This block holds the tilt pivot of one brush arm on a scrubbing robot. Nine a year, used above a wet floor.

Datum: the pivot axis, at the middle of the swinging lug. "Forward" is toward the brush.
- Lug: 10 mm thick, 6 mm radius, on a 6 mm shaft. Its M3 set screw is reached from below.
- Bearings: two lined bushes, 6 × 8 × 7, with flanges 12 × 1 and up to 1 mm radius under the flange. The flanges take thrust from the lug.
- Side plates: inner faces 22 mm apart. M2.5 screws at 9 forward, 3.5 below; 9.5 back, 3.5 above; and 9.5 back, 18 above.
- Servo: its lug seats 13.5 mm back, with two M2.5 screws 10 mm apart, 24 above the axis. Its case starts 28 above.

The worst load is 120 N square to the axis, 110.5 mm forward. A carriage sweeps past 16 mm forward.

With 120 N acting 110.5 mm away, the pivot mainly resists a moment of 13.3 N m. A fork with a bush on each side of the lug turns it into a pair of forces, about 830 N at the front. I mill the fork from one piece of 6061, so both 8 mm seats can be reamed in a single pass and stay in line.

The gap is 12.2 mm: 10 for the lug, 2 for the flanges and 0.1 clearance on each side. It also lets the 7 mm bushes be laid inside and drawn outward into their seats. The seat mouths have 1 mm chamfers, so the radius under each flange cannot hold it off.

The rear cheek rises to 27.7 mm and takes the servo's screws, stopping 0.3 mm short of its case. A 3.4 mm hole through the lower bridge admits the set screw and its key.

CAD program (OpenSCAD, mm):

```openscad
// Pivot block. z runs back along the pivot axis and y is above it; the brief's datum, the middle of the lug, is at z = 110.5.

$fn = 96;
eps = 0.01;

LEAD_IN = 0.3;
M2_5 = 2.5;
PITCH_M2_5 = 0.45;
CLEAR_M3 = 3.4;
THREAD_DEPTH = 5.8;  // blind M2.5, for 5 of screw
DRILL_POINT = 118;
SERVO_L = 40;
SERVO_HOLES = [48, 10];
FRAME_FRONT = 105.5;
FRAME_T = 10;
FRAME_MID = FRAME_FRONT + FRAME_T / 2;
FORK_W = 22;
FORK_FRONT = 98.4;
FORK_CHEEK = 6;
FORK_GAP = 12.2;
FORK_BACK = 124;
FORK_BOTTOM = -11;
FORK_BRIDGE = 3.5;
FORK_FRONT_TOP = 8;
ROLL_BUSH = [6, 8, 7];
ROLL_FLANGE_ROOT = 1;  // a wrapped bush's largest radius under its flange; the mouth of its seat is chamfered as much
ROLL_SERVO_ABOVE = 48;
SERVO_END_ROOM = 0.3;
FORK_SCREWS = [[101.5, -3.5], [120, 3.5], [120, 18]];
FORK_INSIDE = FORK_FRONT + FORK_CHEEK;
FORK_REAR = FORK_INSIDE + FORK_GAP;
SIGNS = [-1, 1];
FORK_TOP = ROLL_SERVO_ABOVE - SERVO_L / 2 - SERVO_END_ROOM;

// A blind M2.5 thread with its drilled end, down from its mouth at the origin
module blind_tap() {
    r = M2_5 / 2;
    drill_r = (M2_5 - PITCH_M2_5) / 2;
    drill_depth = THREAD_DEPTH + 1.6 * PITCH_M2_5;
    rotate_extrude()
        polygon([
            [0, eps], [0, -drill_depth - drill_r / tan(DRILL_POINT / 2)],
            [drill_r, -drill_depth], [drill_r, -THREAD_DEPTH],
            [r, -THREAD_DEPTH], [r, eps]
        ]);
}

module cross_taps(screws) {
    for (s = screws, j = SIGNS)
        translate([j * FORK_W / 2, s[1], s[0]])
            rotate([0, j * 90, 0])
                blind_tap();
}

module flange_taps(end, front) {
    above = ROLL_SERVO_ABOVE + end * SERVO_HOLES[0] / 2;
    for (j = SIGNS)
        translate([j * SERVO_HOLES[1] / 2, above, front - eps])
            cylinder(h = FORK_BACK - front + 2 * eps, d = M2_5);
}

// The seats of both roll bushes, chamfered under their flanges and at the back
module bush_bore() {
    r = ROLL_BUSH[1] / 2;
    flange_r = r + ROLL_FLANGE_ROOT;
    rotate_extrude()
        polygon([
            [0, FORK_FRONT - eps],
            [r, FORK_FRONT - eps],
            [r, FORK_INSIDE - ROLL_FLANGE_ROOT],
            [flange_r + eps, FORK_INSIDE + eps],
            [flange_r + eps, FORK_REAR - eps],
            [r, FORK_REAR + ROLL_FLANGE_ROOT],
            [r, FORK_BACK - LEAD_IN],
            [r + LEAD_IN + eps, FORK_BACK + eps],
            [0, FORK_BACK + eps]
        ]);
}

// A fork with both roll bushes; its tall cheek carries the roll servo's lower lug
module fork() {
    floor_y = FORK_BOTTOM + FORK_BRIDGE;
    difference() {
        rotate([90, 0, 90])
            linear_extrude(height = FORK_W, center = true)
                polygon([
                    [FORK_BOTTOM, FORK_FRONT], [FORK_FRONT_TOP, FORK_FRONT],
                    [FORK_FRONT_TOP, FORK_INSIDE], [floor_y, FORK_INSIDE],
                    [floor_y, FORK_REAR], [FORK_TOP, FORK_REAR],
                    [FORK_TOP, FORK_BACK], [FORK_BOTTOM, FORK_BACK]
                ]);

        bush_bore();

        // for the set screw and its key
        translate([0, FORK_BOTTOM - eps, FRAME_MID])
            rotate([-90, 0, 0])
                cylinder(h = FORK_BRIDGE + 2 * eps, d = CLEAR_M3);

        flange_taps(-1, FORK_REAR);
        cross_taps(FORK_SCREWS);
    }
}

fork();
```
